- Closes the bottom outlet of a drone's spray tank and holds the strainer inside it. The operator unscrews it by hand, often in wet gloves, to rinse the strainer.
- Datum: the outlet's lower end face; z up.
- Outlet: HDPE, male thread 44 x 2 mm from z = 3 to z = 15. Its end face runs from 36.7 to 41.4 mm diameter.
- Seal: a flat rubber ring, 35 x 41.5 x 2 mm, against that face.
- Strainer: a stiff tube 32.1 mm across whose foot stands at z = -6. It must come out with this part.
- Dirt should settle below the strainer.
- Up to 0.55 m of liquid above it; pesticides and fertiliser.
- One per aircraft, 20,000 a year.

The liquid presses with only 0.55 m of head, about 5 kPa. Chemistry and grip decide the design. Polypropylene resists the liquids and moulds well.

The upper part is a 52 mm collar with a 44 x 2 mm thread, 10 mm long, turned after moulding. The mould then needs no unscrewing core. Above the seat, the collar is bored to the thread's inner diameter. The seal lies on a seat at z = -1.6, so the 2 mm ring is squeezed by 20 %.

Below the seat is a pocket that tapers from 33 to 30.6 mm over 11 mm. The 32.1 mm strainer wedges in it 4.4 mm down, which is just where its foot has to stand, and comes out with the cap. Under the foot 6.6 mm of depth remain for dirt.

Outside, the pocket makes a smaller knob under the collar. Eight ribs, 2 mm thick, stand round it for wet gloves. The floor is 3 mm thick.

The model, in FreeCAD:

```python
"""Strainer cap. z is up; the outlet's lower end face is at z = OUTLET_END, 38 mm below the origin."""

import math
import FreeCAD as App
import Part
from FreeCAD import Vector

UP = Vector(0, 0, 1)
OUTLET_D = 44
OUTLET_PITCH = 2
OUTLET_END = -38


def oblong(x0, x1, y0, y1, z):
    return Part.makePolygon([Vector(x0, y0, z), Vector(x1, y0, z), Vector(x1, y1, z), Vector(x0, y1, z), Vector(x0, y0, z)])


def spun(profile):
    """A profile of (radius, z) revolved about z."""
    points = [Vector(x, 0, z) for x, z in profile]
    face = Part.Face(Part.makePolygon(points + points[:1]))
    return face.revolve(Vector(0, 0, 0), UP, 360)


def round_rim(shape, radius, z, r):
    """Fillet the circular edge of the given radius at height z."""
    edges = [
        e for e in shape.Edges
        if isinstance(e.Curve, Part.Circle)
        and abs(e.Curve.Radius - radius) < 1e-4
        and abs(e.Curve.Center.z - z) < 1e-4
    ]
    return shape.makeFillet(r, edges)


r, bore, seat, rim = OUTLET_D / 2, (OUTLET_D - OUTLET_PITCH) / 2, OUTLET_END - 1.6, OUTLET_END + 12

cap = spun([
    (0, seat - 14), (18, seat - 14), (19.5, seat - 3), (r + 3.6, seat - 3), (r + 4, rim),
    (r, rim), (r, rim - 10), (bore, rim - 10), (bore, seat),
    (16.5, seat), (15.3, seat - 11), (0, seat - 11),
])
cap = round_rim(cap, 18, seat - 14, 3)
cap = round_rim(cap, r + 3.6, seat - 3, 1)
cap.rotate(Vector(0, 0, 0), UP, 40)  # seam between two grips

# grip
top, bottom = seat - 2.5, seat - 11
inset = (top - bottom) * math.tan(math.radians(1))
grip = Part.makeLoft([
    oblong(17 + inset, r + 2 - inset, -1 + inset, 1 - inset, bottom),
    oblong(17, r + 2, -1, 1, top),
], True, True)
grips = [grip.rotated(Vector(0, 0, 0), UP, i * 360 / 8) for i in range(8)]

result = cap.multiFuse(grips).removeSplitter()
Part.show(result)
```
